Design the long side of an open box that keeps a 5 kg battery in place on a rover's flat tray. The battery is 181 mm long, 77 wide and 167 high, and stands on mated hook-and-loop strips, 3 mm thick, which hold it down. Take the wall's inner face, 1 mm from the battery, and the tray's top as datums. Three 3 mm rivets at 65 mm pitch join it to the tray, 8.5 mm outside the inner face. The two end walls have outer faces 189 mm apart, each with rivet holes 10 mm inward from the datum face, 35 and 60 above the tray. In a collision the battery pushes outward with 120 N. A cross tube runs 12 mm outside the datum face, from 12.5 mm above the tray, and below it 19 mm are free. Two per rover, ten a year.

The battery's centre of gravity is 3 + 83.5 = 86.5 mm above the tray, and a low wall would let it tip over the top. At 71 mm, the tipping moment about the wall's edge is 120 x 15.5 = 1.9 N m, which the battery's own weight just balances; the strips add the margin.

The wall is 1.5 mm 5052-H32, laser cut and folded. Its foot turns outward for 14 mm, under the cross tube, so the rivets stay clear of the battery. On that foot alone, the push would prise at the rivets. Tabs at both ends therefore turn inward round the end walls and are riveted to them, which closes the box. If the ends carried everything, the wall would see 120 x 186 / 8 / 26.6 mm³ = 105 MPa on average; the top edge needs a test.

The 186 mm length leaves 2.5 mm at each end of the battery for the rivet heads.

The model, in CadQuery:

```python
"""Long battery wall."""

import cadquery as cq

RIVET_HOLE = 3.1
BATTERY_L = 181
FENCE_T, FENCE_H, FENCE_CORNER = 1.5, 71, 2
FENCE_FOOT, FENCE_RIVET, FENCE_PLAY = 14, 8.5, (1, 2.5)  # the play at the ends clears the rivets' heads
LONG_FENCE = (BATTERY_L + 2 * FENCE_PLAY[1], (-65, 0, 65))
CORNER_TAB, CORNER_TAB_Z, TAB_RIVET, TAB_RIVET_Z = 16, (25, 68), 10, (35, 60)  # tabs close the four walls into a box


def battery_wall(length, rivets):
    t = FENCE_T
    wall = (
        cq.Workplane("YZ")
        .moveTo(FENCE_FOOT, 0)
        .lineTo(2 * t, 0)
        .tangentArcPoint((0, 2 * t), relative=False)
        .lineTo(0, FENCE_H)
        .lineTo(t, FENCE_H)
        .lineTo(t, 2 * t)
        .tangentArcPoint((2 * t, t), relative=False)
        .lineTo(FENCE_FOOT, t)
        .close()
        .extrude(length / 2, both=True)
        .edges("|Y and >Z")
        .fillet(FENCE_CORNER)
    )
    holes = (
        cq.Workplane("XY")
        .pushPoints([(x, FENCE_RIVET) for x in rivets])
        .circle(RIVET_HOLE / 2)
        .extrude(t)
    )
    return wall.cut(holes)


t, end, (low, high) = FENCE_T, LONG_FENCE[0] / 2, CORNER_TAB_Z

# The tab's root runs a little way into the wall
tab = (
    cq.Workplane("XY", origin=(0, 0, low))
    .moveTo(end + t, -CORNER_TAB)
    .lineTo(end + t, -t)
    .tangentArcPoint((end, 0), relative=False)
    .lineTo(end - t, 0)
    .lineTo(end - t, t)
    .lineTo(end, t)
    .tangentArcPoint((end + 2 * t, -t), relative=False)
    .lineTo(end + 2 * t, -CORNER_TAB)
    .close()
    .extrude(high - low)
)
tab_holes = (
    cq.Workplane("YZ", origin=(end + t, 0, 0))
    .pushPoints([(-TAB_RIVET, z) for z in TAB_RIVET_Z])
    .circle(RIVET_HOLE / 2)
    .extrude(t)
)
tab = tab.cut(tab_holes)

result = battery_wall(*LONG_FENCE).union(tab).union(tab.mirror("YZ"))
```
